One end of a conveyor's head shaft is needed, to be joined to a steel tube 114.3 mm outside with a 7.94 mm wall. Measure outward from the shoulder that locates the first hub; the tube ends 36 mm behind it. A belt sprocket's hub fills 0 to 100 mm, a bearing is centred at 245 mm, and the drive wheel's hub fills 300 to 400 mm. All three have 80 mm bores, and both hubs take keys 22 x 14 x 80 mm. The drive chain pulls up to 9.9 kN at 392 mm, with 2,250 N m. The lathe takes 1 m between centres. Twelve a year.

The whole shaft is too long for the lathe, so this end is a separate turned piece, 530 mm long. A 95 mm plug goes 94 mm into the tube. The tube's bore is 98.4 mm, so the plug enters any tube within tolerance. A 113 mm collar butts on the tube's end and keeps the weld 36 mm from the shoulder.

The journal is 79.96 mm, a sliding fit for hubs and bearing. At the bearing the chain bends it with 9.9 kN x 147 mm = 1.46 kN m, or 29 MPa, and the torque adds 22 MPa of shear. S355 carries that easily and welds well. The two keyseats are 9 mm deep, lie in line and stop clear of the bearing, so its seat stays whole.

The model, in build123d:

```python
"""Drive axle."""

from build123d import *

LEAD_IN = 1
JOURNAL_D = 80
PLUG = (95, 94)
COLLAR = (113, 36)
DRIVE_STUB_L = 400
AXLE_KEY = dict(w=22, h=14, l=80, shaft=9, hub=5.4)  # DIN 6885
SPROCKET_HUB_L = 100
AXLE_FIT = 0.04
STANDING = (Align.CENTER, Align.CENTER, Align.MIN)
HANGING = (Align.CENTER, Align.CENTER, Align.MAX)


def stub_axle(length, keys):
    """The journal rises from its shoulder at Z = 0; the collar below butts on the torque tube."""
    with BuildPart() as piece:
        Cylinder(PLUG[0] / 2, COLLAR[1] + PLUG[1], align=HANGING)
        Cylinder(COLLAR[0] / 2, COLLAR[1], align=HANGING)
        Cylinder((JOURNAL_D - AXLE_FIT) / 2, length, align=STANDING)
        ends = piece.edges().filter_by(GeomType.CIRCLE).group_by(Axis.Z)
        chamfer(ends[0] + ends[-1], LEAD_IN)
        with BuildSketch(Plane.YZ.offset(JOURNAL_D / 2)):
            with Locations(*[(0, z) for z in keys]):
                SlotOverall(AXLE_KEY["l"], AXLE_KEY["w"], rotation=90)
        extrude(amount=-AXLE_KEY["shaft"], mode=Mode.SUBTRACT)
    return piece.part


DRIVE_AXLE = dict(length=DRIVE_STUB_L, keys=[SPROCKET_HUB_L / 2, DRIVE_STUB_L - SPROCKET_HUB_L / 2])

result = stub_axle(**DRIVE_AXLE)
```
